Please design the plug that closes the oil drain of a vacuum pump. It is opened on site at every cleaning, with the pump cold, by fitters who carry a strap wrench. It has to seal against 1 bar of outside air with vacuum and silicone oil behind it.

It goes into a round boss, 24 mm in diameter. From the boss's face inward there is first a recess, 19.3 mm wide and 2 mm deep, then an M12 x 1.75 thread down to 21 mm. The seal is an FKM O-ring, 12.37 mm inside with 2.62 mm cord, lying in that recess. Its squeeze must not depend on how hard the fitter pulls, and the ring should come away with the plug so that it can be renewed.

We need 300 a year, one for each pump.

To make the squeeze independent of the fitter, the head stops on the boss's face. The ring is then always pressed to the 2 mm depth of the recess, which is (2.62 - 2) / 2.62 = 24%.

Under the head is a collar 12.8 mm across. It stretches the 12.37 mm ring slightly, so the ring stays on the plug, and it backs the ring where outside air pushes it inward. The collar is 1.8 mm long, 0.2 mm less than the recess, so it cannot touch bottom before the head does.

A neck 9.4 mm across and 3 mm long gives the threading tool room to run out. The thread then runs to 17 mm, with about 11 mm engaged behind a 1.5 mm chamfer.

The head is a plain cylinder, 24 mm across and 12 mm high, for the strap wrench. Without flats or a slot the whole plug is turned, from 304 bar that withstands the oil.

The part in CadQuery (millimetres):

```python
"""Drain plug. The plain head is turned with a strap wrench until it meets the boss."""

import cadquery as cq

EDGE = 0.5  # chamfer on turned edges
BOSS_D = 24
PLUG_M = 12
PLUG_L = 17
PLUG_HEAD = 12
PLUG_NECK = 9.4
PLUG_RELIEF = 3
COLLAR_D = 12.8
COLLAR_L = 1.8

result = (
    cq.Workplane("XY")
    .circle(BOSS_D / 2)
    .extrude(PLUG_HEAD)
    .edges("%CIRCLE")
    .chamfer(EDGE)
    .faces("<Z")
    .workplane()
    .circle(COLLAR_D / 2)
    .extrude(COLLAR_L)  # it carries the O-ring and backs it against the air
    .faces("<Z")
    .workplane()
    .circle(PLUG_NECK / 2)
    .extrude(PLUG_RELIEF)
    .faces("<Z")
    .workplane()
    .circle(PLUG_M / 2)
    .extrude(PLUG_L - COLLAR_L - PLUG_RELIEF)
    .faces("<Z")
    .edges()
    .chamfer(3 * EDGE)
)
```
